The arm of a toy robot turns on a peg on the chest and must also pull off by hand at 5 to 20 N; this piece joins arm and peg. Taking the arm's roll axis as datum, the 3.5 mm peg comes from the chest side at right angles to it, with a 3.8 mm head that starts 6.0 away on a 20 degree ramp and ends 2.0 away. A 2 mm steel pin along the roll axis carries the arm's shell, whose posts stand 6.1 apart along the pin, and the limb behind the peg has its face 9.2 from the axis. About either axis the arm's weight turns with 2 mN m, and the pose must hold with a margin of three. Expect humid rooms, no lubricant and 200,000 pieces a year.

The snap has to open 0.3 mm, from 3.5 between its beads to the 3.8 head, time after time. A closed ring this small would be too stiff, so I slit it along one side, 1.1 wide, which also lets the air out. PA6 is tough enough for the spring, and I size it as damp nylon, since it swells in humid air.

Inside the 3.95 bore, two ribs 2.2 wide pinch the head by 0.08 for friction. They narrow to beads 0.8 wide behind the head, so that holding the pose and holding the arm on can be tuned apart.

Outside it is 5.7 across, which leaves 0.2 to each post, and it ends 7.3 from the roll axis, 1.9 short of the limb. Ribs across the bore for the steel pin pinch it by 0.04. In the injection mould a side core forms that bore, and the slit lets the beads strip off their core.

The model, in CadQuery:

```python
"""Shoulder socket."""

import math
import cadquery as cq

FRONT, BACK = -1, 1
FINE_DRAFT = 0.6
PLAY = 0.2  # running fits
LEAD_IN = 0.4
BORE_PLAY, RIB_W, BORE_LEAD_IN = 0.15, 0.8, 0.3
PIN_GRIP, JOURNAL_GRIP = 0.04, 0.08  # across the ribs, on a steel pin and on a moulded journal
ROLL_RIBS = 4
PIN_D = 2
CASE_W = 32.6
SHOULDER_PEG_D = 3.5
PEG_HEAD_D = 3.8
PEG_HEAD_X = 5.3
PEG_RAMP = 20
SHOULDER_PEG_TIP = 9.3
ROLL_X = 27.6
SOCKET_D, SOCKET_L = 5.7, 7.3
SOCKET_SLIT, SOCKET_BEAD_L, SOCKET_RIB_W = 1.1, 0.8, 2.2


def tan(degrees):
    return math.tan(math.radians(degrees))


def roll_bore():
    """A running bore from its lead-in at the mouth, with friction ribs on its last stretch."""
    mouth, end, ribs = SOCKET_D / 2, -SOCKET_D / 2, ROLL_RIBS + 0.1
    r = (PIN_D + BORE_PLAY) / 2
    bore = (
        cq.Workplane("XY")
        .polyline([(0, mouth), (r + BORE_LEAD_IN, mouth), (r, mouth - BORE_LEAD_IN), (r, end), (0, end)])
        .close()
        .revolve(360, (0, 0), (0, 1))
        .rotate((0, 0, 0), (0, 1, 0), -45)
    )
    # Two opposite ribs that pinch the pin
    plane = cq.Workplane("XZ", origin=(0, end + ribs, 0))
    friction_ribs = plane.rect(RIB_W, PIN_D + 2 * PLAY).extrude(ribs).cut(
        plane.circle((PIN_D - PIN_GRIP) / 2).extrude(ribs)
    )
    return bore.cut(friction_ribs)


r, bore, rib = SOCKET_D / 2, (PEG_HEAD_D + BORE_PLAY) / 2, (PEG_HEAD_D - JOURNAL_GRIP) / 2
bottom, ramp = (CASE_W / 2 + x - ROLL_X for x in (SHOULDER_PEG_TIP, PEG_HEAD_X))
bead = SHOULDER_PEG_D / 2
head = ramp + (rib - bead) / tan(PEG_RAMP)

ribs = (
    cq.Workplane("XY")
    .polyline([(-SOCKET_L, bore + 0.1), (-SOCKET_L, bore), (ramp - SOCKET_BEAD_L, bead), (ramp, bead), (head, rib),
               (bottom, rib), (bottom, bore + 0.1)])
    .close()
    .revolve(360, (0, 0), (1, 0))
    .rotate((0, 0, 0), (1, 0, 0), 45)
)
for side in (FRONT, BACK):
    ribs = ribs.cut(
        cq.Workplane("XY", origin=(0, 0, -r))
        .polyline([(-SOCKET_L, side * RIB_W / 2), (head, side * RIB_W / 2), (head + LEAD_IN, side * SOCKET_RIB_W / 2),
                   (bottom, side * SOCKET_RIB_W / 2), (bottom, side * r), (-SOCKET_L, side * r)])
        .close()
        .extrude(2 * r)
    )

socket = (
    cq.Workplane("XY")
    .moveTo(r, 0)
    .lineTo(r, 0.4)
    .tangentArcPoint((0.4, r), relative=False)
    .lineTo(0, r)
    .lineTo(-SOCKET_L, r - SOCKET_L * tan(FINE_DRAFT))
    .lineTo(-SOCKET_L, bore)
    .lineTo(bottom, bore)
    .lineTo(bottom, 0)
    .close()
    .revolve(360, (0, 0), (1, 0))
    .rotate((0, 0, 0), (1, 0, 0), 45)
)
# Two wide ribs pinch the peg's head and narrow to beads behind it; the slit lets them spring and the air out
slit = (
    cq.Workplane("YZ", origin=(-SOCKET_L, 0, 0))
    .center((r + 1) / 2, 0)
    .rect(r + 1, SOCKET_SLIT)
    .extrude(bottom + SOCKET_L, taper=FINE_DRAFT)
)
socket = socket.union(ribs).cut(slit).cut(roll_bore())

result = socket
```
